In a spear gun's release box a loaded lever presses backward with 135 N, and this part must prop it safely yet let a small servo free it. From the box's rear and the spear's axis, the part turns on a 5 mm pin at (9,34); the lever's upright face stands at x = 24.1 and ends at z = 35.5. The servo's shaft is at (43,56), with a 10 mm horn that lifts from below and can stall at 2 N m; a spring runs to a post at (14.5,62.7), the back wall's inner face is x = 0, a 5 mm safety pin can stand at (8.8,17.9), and a 3 mm key pushed in through the back wall at z = 22 must also free the lever. 500 a year, for salt water.

The propping face is an arc of 15 mm radius about the part's own pin, so the 135 N passes through the pin and does not turn it. Besides the light spring, only friction resists: with 0.3 it is 135 × 0.3 × (15 + 2.5) = 0.7 N m. The arc starts 6° below the pin's level and overlaps the lever by 3 mm, so it lets go after 12°.

A finger 31 mm long points toward the servo's shaft, and the horn lifts it with about 23 N. If the servo stalls against it, 200 N bends the 5 mm wide finger to about 150 MPa.

A tail points down and rests on the back wall. The key pushes it forward, and the safety pin in front blocks it. A small eye takes the spring. It is 5 mm 17-4PH plate, laser cut, hardened to 42 HRC against wear and tumbled smooth.

CAD program (OpenSCAD, mm):

```openscad
/* Trigger. A sprung pawl with a round face about its pin, so that the lever's load does not turn it. The servo's horn lifts its finger from the side; the safety pin blocks its tail.
The origin is the pin's axis, with x forward and y up; only TRIGGER_PIN and TRIGGER_EYE are measured from the box's rear and the spear's axis. */

$fn = 96;
eps = 0.01;

LEVER_T = 5;
TRIGGER_PIN = [9, 34];
PIVOT_BORE = 5.2;
EYE_D = 2.5;
PAWL_R = 15;
PAWL_DIP = 6;
FINGER_R = 31;
FINGER_ANGLE = 34;
FINGER_W = 5;
TAIL_L = 16;
TAIL_ANGLE = -112;
TAIL_W = 6;
TRIGGER_EYE = [7, 42];
PAWL_STEPS = 20;

function polar(r, angle) = [r * cos(angle), r * sin(angle)];

eye = TRIGGER_EYE - TRIGGER_PIN;

// An arm with round ends, from the pin to its end.
module arm(end, wide) {
    hull() {
        circle(d = wide);
        translate(end) circle(d = wide);
    }
}

module pawl() {
    face = [for (i = [0:PAWL_STEPS])
        polar(PAWL_R, -PAWL_DIP + (FINGER_ANGLE + PAWL_DIP) * i / PAWL_STEPS)];
    polygon(concat(face, [eye, [0, 0]]));
}

module trigger() {
    difference() {
        linear_extrude(LEVER_T) {
            pawl();
            circle(5.5);
            arm(polar(FINGER_R, FINGER_ANGLE), FINGER_W);
            arm(eye, 7);
            arm(polar(TAIL_L, TAIL_ANGLE), TAIL_W);
        }
        translate([0, 0, -eps])
            cylinder(d = PIVOT_BORE, h = LEVER_T + 2 * eps);
        translate([eye[0], eye[1], -eps])
            cylinder(d = EYE_D, h = LEVER_T + 2 * eps);
    }
}

trigger();
```
